The front wall of a vehicle's hull, through which the battery is slid in and bolted. Datum: middle of the wall's bottom edge, on the hull floor.

- It stands between steel side walls 1,056 mm apart, from the floor up to a deck at 528 mm.
- Battery body: 680 wide, 300 high, 220 kg; it slides on the floor.
- Battery flange, outside the wall: 800 wide, 320 high, 6 thick, with 11 mm holes at x = ±375 and heights of 40, 150 and 260.
- The battery's plugs are on its top and must be reached by hand from the front, round x = −80. A sealed cover closes that way: 360 × 180 mm, centred at (−80, 425), with M6 screws at x = −245, −80 and 85 and heights of 350 and 500.
- Braking and bumps: 6.5 kN forward on the flange.
- Water and dust outside. 100 a year.

Two openings make this wall. The lower one, 690 mm wide and 305 high, runs out through the bottom edge, so the battery slides along the floor without a sill. That leaves 5 mm at each side and above. The flange laps the wall by 55 mm at the sides and 15 mm at the top.

The upper opening is 300 × 120 mm, enough for a hand and a plug. Its cover laps it by 30 mm all round for the seal. A 60 mm web remains between the openings and 43 mm above the upper one.

S355 plate of 12 mm takes the threads directly: six M10 for the battery, with 1.1 kN on each, and six M6 for the cover. No nuts have to be held behind a wall that is closed once the battery is in. The outline is laser-cut with rounded corners, the holes are drilled and tapped in a jig, and the wall is welded in and painted.

CAD program (CadQuery, mm):

```python
"""Hull front."""

import cadquery as cq

SIDES = (-1, 1)
DECK_Z, DECK_T = 750, 10
UNDER_DECK = DECK_Z - DECK_T
HULL_Y = 540
HULL_Z = 200
HULL_T = 12
HULL_IN = HULL_Y - HULL_T
BATTERY, BATTERY_SCREWS = (800, 680, 300), [(y, z) for y in (-375, 375) for z in (40, 150, 260)]
BATTERY_WAY = (680, -80)
HATCH = (360, 180)
HATCH_AT = (BATTERY_WAY[1], 425)
HATCH_LAP = 30
HATCH_SCREWS = [(i * (HATCH[0] - HATCH_LAP) / 2, k * (HATCH[1] - HATCH_LAP) / 2) for i in (-1, 0, 1) for k in SIDES]


def oblong(length, width, radius):
    return (
        cq.Workplane("XY")
        .rect(length, width)
        .extrude(HULL_T)
        .edges("|Z")
        .fillet(radius)
    )


def hatch_opening():
    return oblong(HATCH[0] - 2 * HATCH_LAP, HATCH[1] - 2 * HATCH_LAP, 20)


height = UNDER_DECK - HULL_Z - HULL_T

result = (
    cq.Workplane("XY")
    .box(2 * HULL_IN, height, HULL_T, centered=(True, False, False))
    .cut(oblong(BATTERY[1] + 10, 2 * BATTERY[2] + 10, 8))
    .cut(hatch_opening().translate((*HATCH_AT, 0)))
    .faces(">Z")
    .workplane(origin=(0, 0, 0))
    .pushPoints(BATTERY_SCREWS)
    .hole(10)
    .center(*HATCH_AT)
    .pushPoints(HATCH_SCREWS)
    .hole(6)
)
```
